- Holds a robot's cable harness on the arm's vertical turning axis, 160 mm above the turret's deck, where the harness leaves a pipe; below this point it twists by ±170°.
- Datum: the turning axis and the deck; x and y lie in the deck.
- Deck: flat, with M6 threads at (−68, −17) and (−68, −38).
- Pipe: 60 mm across, on the axis, ending 6 mm above the deck in a 68 mm hole.
- Clip: for a 23 mm bundle, band 2.8 mm thick, with an M6 screw 19.5 mm beside the bundle's centre, toward −x.
- A motor's flat side stands at y = 40.
- Allow for a 100 N tug from the harness in any direction.
- Oil mist; 600 a year.

The harness must lie exactly on the axis, so the face behind the clip stands 11.5 + 2.8 = 14.3 mm from it. That puts the upright directly over the pipe's mouth, and the shape follows from this.

The foot and the bend are only 42 mm wide and lie beside the pipe. The upright widens to 106 mm only from about 17 mm above the deck, which clears the pipe's end by nearly 11 mm. It then narrows to 82 mm at the top, 179 mm up. Its back is at y = 20.3, almost 20 mm from the motor.

It is laser-cut from 6 mm S235 and folded once. A 100 N tug at 160 mm gives 16 N·m, or 63 MPa across the 42 mm bend. The same 6 mm takes the clip's M6 thread directly, so no nut is needed behind it.

CAD program (CadQuery, mm):

```python
"""Clamp plate."""

import math
import cadquery as cq

BEND_K = 0.38
CLEAR = {3: 3.4, 4: 4.5, 5: 5.5, 6: 6.6, 8: 9, 10: 11, 12: 13.5, 16: 18}


def polar(radius, angle, centre=(0, 0)):
    return (centre[0] + radius * math.cos(math.radians(angle)), centre[1] + radius * math.sin(math.radians(angle)))


def allowance(t):
    """The length of blank that a square fold takes."""
    return math.pi / 2 * (1 + BEND_K) * t


CLIP_SCREW = 19.5
CLIP_WALL = 2.8
CLIPS = {"Trunk clip": 23, "Arm clip": 19, "Conduit clip": 16, "Hose clip": 13, "Wrist clip": 10, "Lead clip": 6}
CLAMP_PLATE_SPOTS = [(-68, -17), (-68, -38)]
CLAMP_PLATE_FACE, CLAMP_HEIGHT = CLIPS["Trunk clip"] / 2 + CLIP_WALL, 160

T = 6
CORNER = 3
BEND = (CLAMP_PLATE_FACE - T, 2 * T)  # the middle of the fold, in y and z
SHIFT = BEND[0] + allowance(T) - BEND[1]  # from y on the flat blank to z on the flange

# Foot and fold
foot = (
    cq.Workplane("YZ", origin=(-90, 0, 0))
    .moveTo(-48, 0)
    .lineTo(BEND[0], 0)
    .threePointArc(polar(2 * T, -45, BEND), (BEND[0] + 2 * T, BEND[1]))
    .lineTo(CLAMP_PLATE_FACE, BEND[1])
    .threePointArc(polar(T, -45, BEND), (BEND[0], T))
    .lineTo(-48, T)
    .close()
    .extrude(42)
    .edges("|Z and <Y")
    .fillet(CORNER)
    .copyWorkplane(cq.Workplane("XY", origin=(0, 0, T)))
    .pushPoints(CLAMP_PLATE_SPOTS)
    .hole(CLEAR[6])
)

# Flange, with its M6 thread right through
flange = (
    cq.Workplane("XZ", origin=(0, CLAMP_PLATE_FACE + T, 0))
    .polyline([
        (-90, BEND[1]), (-48, BEND[1]), (-48, 26 - SHIFT), (16, 26 - SHIFT),
        (16, 188 - SHIFT), (-66, 188 - SHIFT), (-90, 26 - SHIFT),
    ])
    .close()
    .extrude(T)
    .edges("|Y and (not <Z)")
    .fillet(CORNER)
    .copyWorkplane(cq.Workplane("XZ", origin=(0, CLAMP_PLATE_FACE, 0)))
    .pushPoints([(-CLIP_SCREW, CLAMP_HEIGHT)])
    .hole(6, 9)
)

result = foot.union(flange)
```
